In a truck's mast, a hydraulic ram stands on a level seat plate that juts out from an upright cross-tie. Two ribs must keep that seat from folding down. From the corner where the seat's top meets the tie's front face, the ram's axis is 70 mm forward. The ram is 70 in diameter and centred between the ribs, whose inner faces are 80 apart. The seat reaches 114 forward, and the tie rises 215 above it. At the relief valve's pressure the ram pushes down with 49.5 kN. 400 ribs a year are needed.

The ram's push has a lever of 70 mm: 49.5 kN x 0.07 = 3.5 kN m at the tie. Two ribs, 12 thick and 150 high at the tie, take it at 3,465,000 / (2 x 12 x 150² / 6) = 39 MPa, even with no help from the seat. That is low for S355 and leaves room for weld toes and shocks.

The rib runs 92 forward, 22 past the ram's axis, so the ram's axis comes down between the two ribs, where the seat bridges from one to the other, and not on a free edge of the seat. From there it slopes up to the tie, as the moment grows. Both ends stop 15 wide instead of in a point, which a weld would burn away.

With 80 between the ribs, the 70 mm barrel has 5 clear on each side. The rib is a flat laser-cut piece, and both copies are alike.

The model, in FreeCAD:

```python
"""A ram seat rib, drawn flat: x is forward, y is up. The corner of seat and tie lies at x = -64, y = 115."""

import FreeCAD as App
import Part
from FreeCAD import Vector

TIE_T = 12
A_RAIL_D = 124
A_RAIL_Z = 90
A_INNER_FRONT = 60
A_INNER_BACK = A_INNER_FRONT - A_RAIL_D
A_SEAT_T = 25


low = A_RAIL_Z + A_SEAT_T
points = [(A_INNER_BACK, low), (28, low), (28, low + 15), (A_INNER_BACK + 15, low + 150), (A_INNER_BACK, low + 150)]
outline = Part.makePolygon([Vector(x, y, 0) for x, y in points + points[:1]])

result = Part.Face(outline).extrude(Vector(0, 0, TIE_T))
Part.show(result)
```
